This cap closes the underside of a small helicopter servo and holds its circuit board. Datum: the joint with the aluminium case above, at its middle; x towards the lead, mm.

- Case above: 40.3 x 19.8, with seats 4.1 in diameter and 1.2 deep at (±17.5, ±7.25).
- Four 2 mm screws pass up on those axes. Their heads, 3.8 across and 1.66 high, bear 3.3 below the joint and mustn't stand out underneath.
- Board: 35.6 x 17 x 0.8, corners notched to 3.2 round the screw axes, underside 3.3 below the joint. Solder stubs reach 0.4 lower at x = -10.4. A foam pad 1.0 thick supports that end.
- Rubber grommet at the +x end: neck 6.8 x 3.6, and 1.4 between its flanges. It must be gripped.
- Room: 6 below the joint.
- Damp air, vibration; 20,000 a year.

No gear runs in this piece, so a little swelling in damp air does no harm, and glass-filled nylon is tough under the screw heads. It is injection moulded, 5.2 mm deep, with 1.2 mm walls and floor and 1 degree of draft.

Spigots of 3.8 mm, 0.9 mm high, enter the case's seats with 0.3 mm of play. The screws pass through them, so each corner does both jobs. The heads sit in 4.0 mm recesses and end 0.24 mm above the underside. Thicker bosses surround them, and the outer corners are relieved by 0.7 mm.

Two ledges at x = 10 carry the board's lead end at the right height. The foam pad, on the 1.2 mm floor, is squeezed by 0.3 mm under the other end. The notch for the grommet is 6.4 x 3.2 mm, which squeezes the neck by 0.4 mm each way. It is open at the top, so the grommet drops in with the lead already through it.

The model, in CadQuery:

```python
"""Bottom cap. Origin in the middle of its underside, z up; the joint, the brief's datum, is at z = 5.2."""

import math
import cadquery as cq

LENGTH, WIDTH, CORNER_R = 40.5, 20, 1.0
WALL = 1.2
DRAFT = 1
INSIDE_R = 0.3
CAP_H = 5.2
CASE_H = 14.9
Z_CASE = CAP_H
Z_DECK = Z_CASE + CASE_H
LEAD_IN = 0.3
SCREW_INSET = 2.75
SCREW_X, SCREW_Y = LENGTH / 2 - SCREW_INSET, WIDTH / 2 - SCREW_INSET
CORNERS = [(sx * SCREW_X, sy * SCREW_Y) for sx in (-1, 1) for sy in (-1, 1)]
SCREW_CLEAR_D = 2.2
SCREW_BOSS_R = 2.0
SPIGOT_D = 3.8
SPIGOT_H = 0.9
MOTOR_L = 17
MOTOR_TAIL_H = 0.4
DIE_R = 0.4
CAP_EDGE_R, RELIEF_H, RELIEF_R = 0.3, 0.7, 2.1
HEAD_SEAT_D, HEAD_SEAT_Z, HEAD_BOSS_R, HEAD_BOSS_H = 4.0, 1.9, 2.9, 2.8
BOARD_T = 0.8
LEDGE_X, LEDGE_W, LEDGE_Y = 10, 2, 7.7
GROMMET_W = 6.4
GROMMET_H = 3.2
Z_BOARD = Z_DECK - MOTOR_L - MOTOR_TAIL_H - BOARD_T
ON_BASE = (True, True, False)


def level(z):
    return cq.Workplane("XY", origin=(0, 0, z))


def corner_blocks(radius, z, height):
    """Four blocks that fill the case's corners and are rounded about the screws."""
    size = 4 * SCREW_INSET
    centres = [(x + math.copysign(size / 2 - radius, x), y + math.copysign(size / 2 - radius, y)) for x, y in CORNERS]
    return level(z).pushPoints(centres).rect(size, size).extrude(height).edges("|Z").fillet(radius)


def room_outline(wall, boss_r):
    """The inside of a case layer, between its walls and corner bosses."""
    return (
        cq.Sketch()
        .rect(LENGTH - 2 * wall, 2 * (SCREW_Y - boss_r))
        .rect(2 * (SCREW_X - boss_r), WIDTH - 2 * wall)
        .clean()
        .vertices("not(<X or >X or <Y or >Y)")
        .fillet(boss_r)
        .reset()
        .vertices("<X or >X or <Y or >Y")
        .fillet(DIE_R)
        .reset()
    )


def spigot_section(z, way, height=SPIGOT_H):
    """A locating spigot with its lead-in, standing up or down from z."""
    r, tip = SPIGOT_D / 2, z + way * height
    return [(0, z), (r, z), (r, tip - way * LEAD_IN), (r - LEAD_IN / 2, tip), (0, tip)]


def round_form(points):
    return cq.Workplane("XZ").polyline(points).close().revolve(360, (0, 0, 0), (0, 1, 0))


# The drafted pieces are drawn at the joint and extruded downwards
joint = cq.Workplane("back", origin=(0, 0, CAP_H))
outline = cq.Sketch().rect(LENGTH, WIDTH).vertices().fillet(CORNER_R).reset()
cap = joint.placeSketch(outline).extrude(CAP_H, taper=DRAFT).faces("<Z").edges().fillet(CAP_EDGE_R)

# Hollow, with corner bosses that step out over the screw heads
room = (
    joint.placeSketch(room_outline(WALL, SCREW_BOSS_R))
    .extrude(CAP_H - WALL, taper=DRAFT)
    .faces("<Z")
    .edges()
    .fillet(INSIDE_R)
)
head_bosses = (
    level(WALL)
    .rect(LENGTH - WALL, WIDTH - WALL)
    .extrude(HEAD_BOSS_H - WALL)
    .intersect(corner_blocks(HEAD_BOSS_R, WALL, HEAD_BOSS_H - WALL))
)
cap = cap.cut(room).union(head_bosses)

# Ledges under the board's lead end; its motor end lies on the pad
cap = cap.union(
    level(WALL)
    .pushPoints([(LEDGE_X, side * (LEDGE_Y + WALL / 2)) for side in (-1, 1)])
    .box(LEDGE_W, WALL, Z_BOARD - WALL, centered=ON_BASE)
)

# Spigots, screw holes and the relieved corners
spigot = round_form(spigot_section(CAP_H, 1))
for x, y in CORNERS:
    cap = cap.union(spigot.translate((x, y, 0)))
cap = (
    cap.cut(level(0).pushPoints(CORNERS).circle(SCREW_CLEAR_D / 2).extrude(2 * CAP_H))
    .cut(level(0).pushPoints(CORNERS).circle(HEAD_SEAT_D / 2).extrude(HEAD_SEAT_Z))
    .cut(corner_blocks(RELIEF_R, 0, RELIEF_H))
)

# Notch for the grommet
cap = cap.cut(
    level(CAP_H - GROMMET_H).center(LENGTH / 2, 0).box(4 * WALL, GROMMET_W, GROMMET_H, centered=ON_BASE)
)

result = cap
```
